Design the cover over the upper bearing of a vacuum pump's spindle. It keeps the bearing in its housing, and keeps the bearing's oil away from the rotor above.

Heights are from the housing's top face, which is 92 mm across and has four M4 threads on a 68 mm circle. The bearing's outer ring, 40 mm inside and 47 mm outside, ends 0.05 mm below that face. It floats on rubber and must not be clamped.

An oil slinger, 40 mm across, spins from 3.95 to 6.95 mm. Above it the shaft is 31 mm across up to 12.95 mm, where a 48 mm head begins. All of this turns at 24,000 rpm, and so does the rotor's bell, 86 mm inside. The part is slipped over the shaft's foot before the slinger.

A jolt in transport can lift the rotor against 70 N of bearing preload. Expect vacuum, oil mist and a 100 °C bake. We need 300 a year.

The cap has to stop oil without touching anything that spins, so its seal is a narrow gap. I turn it from 304 stainless, which needs no coating in oil or vacuum, and drill four holes for the M4 screws.

The bore is 32 mm round the 31 mm shaft. That 0.5 mm gap is ten times the 0.05 mm by which the bearing can shift in its seat. A groove in the bore, 2 mm wide and 1.5 mm deep, breaks the gap in two and traps oil that creeps up.

Below is a chamber 42 mm across and 8 mm high. It leaves about 1 mm round and over the slinger. Its edge also overlaps the bearing's outer ring by 2.5 mm, which stops the ring if a jolt lifts the rotor. The flat underside leaves the ring its 0.05 mm of play.

At 12 mm high, the cap stays 0.95 mm below the shaft's head. At 80 mm across, it clears the bell by 3 mm.

CAD program (build123d, mm):

```python
"""Bearing cap. Retains the upper bearing; its grooved bore is the labyrinth."""

from collections import namedtuple
from build123d import *

Bolts = namedtuple("Bolts", "size length count radius start vented", defaults=[False])
EDGE = 0.5
HOUSING_NECK_R = 21
COLLAR_R = 15.5
CAP_R = 40
CAP_T = 12
CAP_ROOM = 8
LABYRINTH = 0.5
TRAP_AT, TRAP_W, TRAP_R = 9, 2, 17.5
CAP_BOLTS = Bolts(4, 20, 4, 34, 45)
CLEAR = {3: 3.4, 4: 4.5, 5: 5.5, 6: 6.6, 8: 9}


def turned(*corners, arc=360):
    """Revolves a section about z. A corner is (r, z), or (r, z, chamfer or fillet, size)."""
    with BuildSketch(Plane.XZ) as section:
        Polygon(*[corner[:2] for corner in corners], align=None)
        for r, z, ease, size in (corner for corner in corners if len(corner) == 4):
            ease(section.vertices().sort_by_distance((r, z, 0))[0], size)
    revolve(section.sketch, Axis.Z, arc)


def circle_of(bolts):
    return PolarLocations(bolts.radius, bolts.count, bolts.start).local_locations


def sink(face, radius, depth, places=(Location(),)):
    """Round holes into a face."""
    with BuildSketch(face) as holes, Locations(*places):
        Circle(radius)
    extrude(holes.sketch, -depth, mode=Mode.SUBTRACT)


def clear(face, bolts, depth):
    sink(face, CLEAR[bolts.size] / 2, depth, circle_of(bolts))


def top(z):
    return Plane.XY.offset(z)


bore = COLLAR_R + LABYRINTH
with BuildPart() as cap:
    turned((HOUSING_NECK_R, 0), (CAP_R, 0, chamfer, EDGE), (CAP_R, CAP_T, chamfer, EDGE), (bore, CAP_T),
           (bore, TRAP_AT + TRAP_W), (TRAP_R, TRAP_AT + TRAP_W), (TRAP_R, TRAP_AT), (bore, TRAP_AT), (bore, CAP_ROOM),
           (HOUSING_NECK_R, CAP_ROOM))
    clear(top(CAP_T), CAP_BOLTS, CAP_T)

result = cap.part
```
